A microscope's four objectives ride in a turret under its arm. Design the plate between turret and arm. Measure from the turret's axis and the face that its hub runs on; up is toward the arm, and the light passes behind the axis.

- Turret: 64 mm across. Its 11 mm hub is pressed up with 20 N; the rest stays 0.15 mm lower.
- Stud: its shoulder ends at the running face; 9.5 mm of M5 thread follows.
- Arm: flat, 4.55 mm up, with a 9 mm hole on the axis. The flat ends 24.5 mm behind the axis; from there the arm's underside rises backward at 59° to it. Two M3 screws, 3 mm behind the axis and 11 mm to either side, reach 3.5 mm below the flat.
- Light: a 13 mm beam, leaning 20°, 16.6 mm behind at the running face and 14.9 mm at the arm.
- Detent blade: needs a flat parallel to the light, with two M2 screws 5.6 mm apart, 31.3 mm behind and 7.7 mm up. It pushes 4 N in the turret's notches and 8 N on the rim between them, 9 mm below the screws.
- 20,000 a year.

The stud needs 9.5 mm of thread, but turret and arm are only 4.55 mm apart. So the plate has a spigot, 8.9 mm across and 5 mm high, that stands up into the arm's hole. It brings the M5 thread to 9.55 mm and centres the plate as well.

The shape is a 62.6 mm disc with a spigot on top, a lug at the back and a recess below. Die-casting in zinc forms all of that at once, and the threads are tapped straight into it.

The lug overhangs the disc's edge. An edge that widened all the way down, from 31.2 mm off the axis to 31.5 mm, would be 0.16 mm further out at the bottom than at the lug's underside, and the lug would catch in the die. So the die parts level with that underside, and all round the edge leans in from there both ways, from 31.3 mm off the axis to 31.2 mm at the top and at the bottom. The lug's sides lean 1° each, because upright ones would drag in the die.

Only the underside is milled. One cut makes an 11 mm hub face, on which the turret runs, and an outer rim that stays 0.15 mm clear of it. Between them the plate is recessed 1.45 mm. The M3 screws come 0.4 mm through the 3.1 mm web and end inside that recess, clear of the turret.

The light crosses at 20°, so a straight hole must be wider than the beam: 17 mm passes about 14.

The lug is 12 mm wide at its underside and 11.7 mm at its top. Its flat follows the light's lean, and it carries up to 8 x 9 = 72 N mm from the blade, while that rides on the turret's rim.

The model, in build123d:

```python
"""Nosepiece support. The origin is on the turret's axis, 6.65 mm below the face that the hub runs on; z points up to the arm, and the light passes at -x."""

from functools import cache
from math import radians, tan
from build123d import *

def tand(angle):
    return tan(radians(angle))


STOCK = 0.4
SHOULDER_Z = 209
TILT = 20
PORT_R = 19
TURRET_D = 64
TURRET_TOP, SUPPORT_TOP, SUPPORT_SCREWS = 6.6, 11.2, [(-3, -11), (-3, 11)]
BLADE_X = -16.5
BLADE_SCREW_Z = 218.3
TURRET = Pos(0, 0, SHOULDER_Z) * Rot(0, -TILT, 0) * Pos(PORT_R, 0, 0)
ADD = Mode.ADD
CUT = Mode.SUBTRACT
UP = (0, 0, 1)
DOWN = (0, 0, -1)
AFT = (-1, 0, 0)
RIGHT = (0, 1, 0)
COARSE_PITCH = {1.6: 0.35, 2: 0.4, 2.5: 0.45, 3: 0.5, 4: 0.7, 5: 0.8}


def outline(corners):
    """A sketch through corners (u, v) or (u, v, radius)."""
    clockwise = sum((b[0] - a[0]) * (b[1] + a[1]) for a, b in zip(corners, [*corners[1:], corners[0]])) > 0
    with BuildSketch() as sketch:
        Polygon(*[c[:2] for c in corners[::-1 if clockwise else 1]], align=None)
        for u, v, *r in corners:
            if r and r[0]:
                fillet(sketch.vertices().sort_by_distance((u, v, 0))[0], r[0])
    return sketch.face()


def section(profile, on):
    """Corners (diameter, z) or (diameter, z, radius), as a sketch beside the plane's normal."""
    return on.location * Plane.XZ.location * outline([(d / 2, *rest) for d, *rest in profile])


def turned(*profile, on=Plane.XY, mode=ADD):
    revolve(section(profile, on), Axis(on.origin, on.z_dir), mode=mode)


def boss(spots, d, start, end, draft=0, on=Plane.XY, mode=ADD):
    """Round bosses or cored holes of diameter d at start, which narrow by draft toward end."""
    pin = Solid.revolve(section([(0, start), (d, start), (d - 2 * abs(end - start) * tand(draft), end), (0, end)], Plane.XY), 360, Axis.Z)
    add([on.location * Pos(u, v) * pin for u, v in spots], mode=mode)


def hole(d, at, along, depth, **more):
    return {"at": [round(v, 3) for v in Vector(at)], "along": list(Vector(along)), "d": d, "depth": depth, **more}


def tapped(m, at, along, depth):
    return hole(round(m - COARSE_PITCH[m], 2), at, along, round(depth + 2 * COARSE_PITCH[m] + 0.3 * m, 1), tap=m, tap_depth=depth)


def drill(holes):
    """Cuts holes; depth runs to the drill's point."""
    tools = []
    for h in holes:
        d, depth = h.get("ream", h["d"]), h["depth"]
        mouth, sink = h.get("tap", d), h.get("countersink")
        top = [(sink, -1), (sink, 0), (mouth, (sink - mouth) / 2)] if sink else [(mouth, -1)]
        thread = [(mouth, h["tap_depth"]), (d, h["tap_depth"])] if "tap" in h else []
        profile = [(0, -1), *top, *thread, (d, depth - (0 if "flat" in h else 0.3 * d)), (0, depth)]
        tools.append(Solid.revolve(section(profile, Plane(h["at"], z_dir=h["along"])), 360, Axis(h["at"], h["along"])))
    add(tools, mode=CUT)


LIGHT_HOLE = (-PORT_R + (TURRET_TOP + SUPPORT_TOP) / 2 * tand(TILT), 0)
HUB_D = 11
LUG = Plane(TURRET.inverse() * Plane((BLADE_X, 0, BLADE_SCREW_Z), RIGHT, AFT).location)
SUPPORT_HOLES = [tapped(5, (0, 0, TURRET_TOP + 0.05), UP, 11.5), *[tapped(3, (x, y, SUPPORT_TOP), DOWN, 5) for x, y in SUPPORT_SCREWS],
                 *[hole(1.6, (LUG.location * Pos(y, 0)).position, -LUG.z_dir, 6, tap=2, tap_depth=5.3) for y in (-2.8, 2.8)]]


@cache
def support_casting():
    corners = [(TURRET.inverse() * Pos(x, 0, z)).position for x, z in ((BLADE_X, 212.5), (BLADE_X, 220.3), (-14, 220.3), (-10.5, 216.5))]
    parting = corners[0].Z  # the die parts level with the lug's underside
    with BuildPart() as lug:
        loft([Pos(0, y) * Plane.XZ.location * outline([*[(p.X, p.Z) for p in corners], (corners[-1].X, parting)]) for y in (-7, 7)])
        for side in (-1, 1):  # its sides lean 1 degree, from 12 mm apart at the underside
            split(bisect_by=Plane((0, 6 * side, parting), z_dir=(0, side, tand(1))), keep=Keep.BOTTOM)
    with BuildPart() as support:
        under, top = TURRET_TOP + 0.05 - STOCK, SUPPORT_TOP
        turned((0, under), (HUB_D, under), (HUB_D + 1, TURRET_TOP + 1.5), (57, TURRET_TOP + 1.5), (58, under), (TURRET_D - 1.6, under), (TURRET_D - 1.4, parting), (TURRET_D - 1.6, top, 0.8),
               (8.9, top), (8.7, top + 5), (0, top + 5))
        boss([LIGHT_HOLE], 17, under, top, 2, mode=CUT)
        boss([(0, 0)], 3.7, top + 5, under + 1, 2, mode=CUT)
        add(lug.part)
    return support.part


with BuildPart() as support:
    add(support_casting())
    split(bisect_by=Plane.XY.offset(TURRET_TOP + 0.05))
    drill(SUPPORT_HOLES)

result = support.part
```
